- Job: cover the energy chain that runs beside a robot track, and leave a slot for the bracket that pulls it.
- Datum: the track's centre line, at floor level; x across, z up. Lengths are from the part's own middle.
- It is fixed to an upright sheet wall whose outer face is at x = 438 and whose top edge is at z = 165. M4 nuts sit in the wall at z = 150, at −660, −220, 220 and 660 mm.
- Chain and bracket reach up to z = 270, between x = 290 and 435. Cables beside them reach z = 280.
- Bellows on the track: top at z = 268, out to x = 325.
- A cabinet rides past at x = 270.
- Two in line cover 3,520 mm between end plates: 120 a year.
- Chips fall from above; hands touch the edges.

The slot has to stay open along the whole stroke, so the cover can be held on one side only. I fold it from 2 mm DC01 into a hook. The outer side runs from z = 135 to 326 and overlaps the wall by 30 mm. The top reaches inward to x = 281, and a lip hangs down to z = 305.

The lip does two things. It stiffens the free edge, and it makes it harder for chips to bounce in. Under it 25 mm remain above the cables, and beside it 11 mm to the cabinet.

Each piece is 1,752 mm long. That leaves 8 mm between the two and 4 mm at each end plate, so they needn't be fitted to length. But the joint between the two lies over the chain's path, and left open, its 8 mm would let chips fall straight through. So I bridge it with a strip of 1 mm DC01, 40 x 150 mm, one for each pair: 60 a year. It is a piece of its own, since both covers are the same part, and built into both it would stick out past an end plate. It is glued on top of one cover once both are screwed on, and laps the other loosely by 16 mm, so that either still comes off. It lies on the flat of the top, from x = 285 to 435, which covers the full width of chain and bracket. Round the outer bend, 5 mm of the joint stay open beside them. Four 4.5 mm holes take M4 screws into the wall's nuts.

The blank is laser-cut. Its edges are broken 0.3 mm while it is still flat, since people grip it there, then it is folded and powder-coated. The strip is cut, broken and coated in the same way before it is glued on.

The part in FreeCAD (millimetres):

```python
"""Chain cover."""

import math
import FreeCAD as App
import Part
from FreeCAD import Vector

CLEARANCE = {4: 4.5}
EDGE_BREAK = 0.3  # of the cover's outline
BED_LENGTH = 3320
TUBE_SIDE = 100
BED_END = BED_LENGTH / 2 + TUBE_SIDE
GUARD_SHEET = 2
GUARD_RIGHT = 442
GUARD_HOOD_X = 281
GUARD_HOOD_TOP = 326
GUARD_LENGTH = BED_END - 8
GUARD_SCREWS = (-660, -220, 220, 660)


def fold(edge_break=0):
    """A sheet folded along its middle line, with an inner radius of one thickness; its outline is broken where a hand meets it."""
    t = GUARD_SHEET
    left, right = GUARD_HOOD_X, GUARD_RIGHT - 2
    top, bottom, lip = GUARD_HOOD_TOP, 135, 305
    bend_left, bend_right, bend_z = left + 2 * t, right - 2 * t, top - 2 * t

    def point(x, z):
        return Vector(x, -GUARD_LENGTH / 2, z)

    def line(a, b):
        return Part.LineSegment(point(*a), point(*b)).toShape()

    def bend(x, side, r):
        s = r * math.sqrt(0.5)
        return Part.Arc(point(x + side * r, bend_z), point(x + side * s, bend_z + s), point(x, bend_z + r)).toShape()

    section = Part.Wire([
        line((right, bottom), (right, bend_z)),
        bend(bend_right, 1, 2 * t),
        line((bend_right, top), (bend_left, top)),
        bend(bend_left, -1, 2 * t),
        line((left, bend_z), (left, lip)),
        line((left, lip), (left + t, lip)),
        line((left + t, lip), (left + t, bend_z)),
        bend(bend_left, -1, t),
        line((bend_left, top - t), (bend_right, top - t)),
        bend(bend_right, 1, t),
        line((right - t, bend_z), (right - t, bottom)),
        line((right - t, bottom), (right, bottom)),
    ])
    blank = Part.Face(section).extrude(Vector(0, GUARD_LENGTH, 0))

    if edge_break:
        edges = []
        for edge in blank.Edges:
            middle = edge.CenterOfMass
            if abs(middle.y) < 1:  # lengthwise
                if min(abs(middle.z - bottom), abs(middle.z - lip)) < 0.01:
                    edges.append(edge)
            elif edge.Length > 1.1 * t:
                edges.append(edge)
        blank = blank.makeChamfer(edge_break, edges)

    holes = [Part.makeCylinder(CLEARANCE[4] / 2, t + 2, Vector(right - t - 1, y, 150), Vector(1, 0, 0))
             for y in GUARD_SCREWS]
    return blank.cut(holes)


# Two in line leave a joint of 8; a separate strip, glued on top of one of them, bridges it
result = fold(EDGE_BREAK)
Part.show(result)
```
